This arm holds the fixed end of a cable chain beside a robot's post. Plan positions count from the post's axis, heights from the robot's deck.

1. The post is 40 mm square steel tube; the arm is welded to its front face. Cables leave the post there through a 30 mm hole, 344 mm up.
2. The chain is 56 mm wide and hangs 128 to 184 mm in front of the axis. Its outer side lies 117 mm to the left.
3. The chain's end piece has two M5 threads, 145 and 167 mm in front, 321 mm up, facing left.
4. A 6 mm hose lug is welded to the arm's inner side, 114 to 120 mm in front.
5. Nothing, screw heads included, may stand more than 126 mm to the left.
6. A snag may pull with 100 N in any direction.

Quantity: 100 a year.

The chain hangs to the left and in front of the post, so the arm has to turn a corner. One strip of S235, 58 high, is laser-cut and folded three times: flat on the post, diagonally across, then flat along the chain's outer side, with a short return at the end. The diagonal is 120 long, where a square corner would take 170.

The weak direction is across the sheet. A pull of 100 N at 166 from the post's edge bends a section of 58 x 6² / 6 = 348 mm³ to 48 MPa. Sheet of 3 would reach about 190 and sway visibly.

The outer face lies 123 to the left, which leaves 3 for low screw heads. The return, in front of the chain, stiffens the free end. The cable hole and both chain holes are cut in the flat, and inside radii of 6 suit the thickness.

The model, in CadQuery:

```python
"""Chain bracket.

x runs to the right and y to the rear, both from the robot's middle; the post's axis is at (-262, 272).
The part's z counts from the arm's lower edge, 310 above the deck; BRACKET_Z is that edge's height above the floor.
"""

import math
import cadquery as cq

CLEAR = {3: 3.4, 4: 4.5, 5: 5.5, 6: 6.6, 8: 9, 10: 11, 12: 13.5}
FRAME_TUBE = 40
CHAIN_X = (-360, -188)
CHAIN_Y = 88
CHAIN_W = 56
CHAIN_H = 38
CHAIN_SCREW_PITCH = 22
BRACKET_Z, BRACKET_H, BRACKET_T, BRACKET_POST_AT, BRACKET_ENDS = 1245, 58, 6, (-262, 272), (-318, -180)

BRACKET_WAY, BRACKET_HOLE = (BRACKET_POST_AT[0], BRACKET_Z + 34), 30  # the chain's cables leave the post here
BRACKET_X = CHAIN_X[0] - CHAIN_H / 2 - BRACKET_T


def make_chain_bracket():
    x, near, far = BRACKET_X + BRACKET_T / 2, CHAIN_Y - BRACKET_T - 2, BRACKET_POST_AT[1] - (FRAME_TUBE + BRACKET_T) / 2
    t = BRACKET_T / 2
    m = t * math.tan(math.radians(22.5))  # mitre of the 45 degree bends

    # corners of the bent sheet, outside and inside
    outer = [(x - t, near - t), (x - t, far - 85 + m), (x + 85 - m, far + t)]
    inner = [(x + t, near + t), (x + t, far - 85 - m), (x + 85 + m, far - t)]
    part = (
        cq.Workplane("XY")
        .polyline([
            (BRACKET_ENDS[0], near - t), *outer, (BRACKET_ENDS[1], far + t),
            (BRACKET_ENDS[1], far - t), *inner[::-1], (BRACKET_ENDS[0], near + t),
        ])
        .close()
        .extrude(BRACKET_H)
    )
    for corners, radius in ((inner, BRACKET_T), (outer, 2 * BRACKET_T)):
        for a, b in corners:
            part = part.edges(cq.selectors.NearestToPointSelector((a, b, BRACKET_H / 2))).fillet(radius)

    cable_hole = (
        cq.Workplane("XZ", origin=(0, far + BRACKET_T, 0))
        .center(BRACKET_WAY[0], BRACKET_WAY[1] - BRACKET_Z)
        .circle(BRACKET_HOLE / 2)
        .extrude(2 * BRACKET_T)
    )
    chain_screws = (
        cq.Workplane("YZ", origin=(BRACKET_X, 0, 0))
        .center(CHAIN_Y + CHAIN_W / 2, 11)
        .rarray(CHAIN_SCREW_PITCH, 1, 2, 1)
        .circle(CLEAR[5] / 2)
        .extrude(BRACKET_T)
    )
    return part.cut(cable_hole).cut(chain_screws)


result = make_chain_bracket()
```
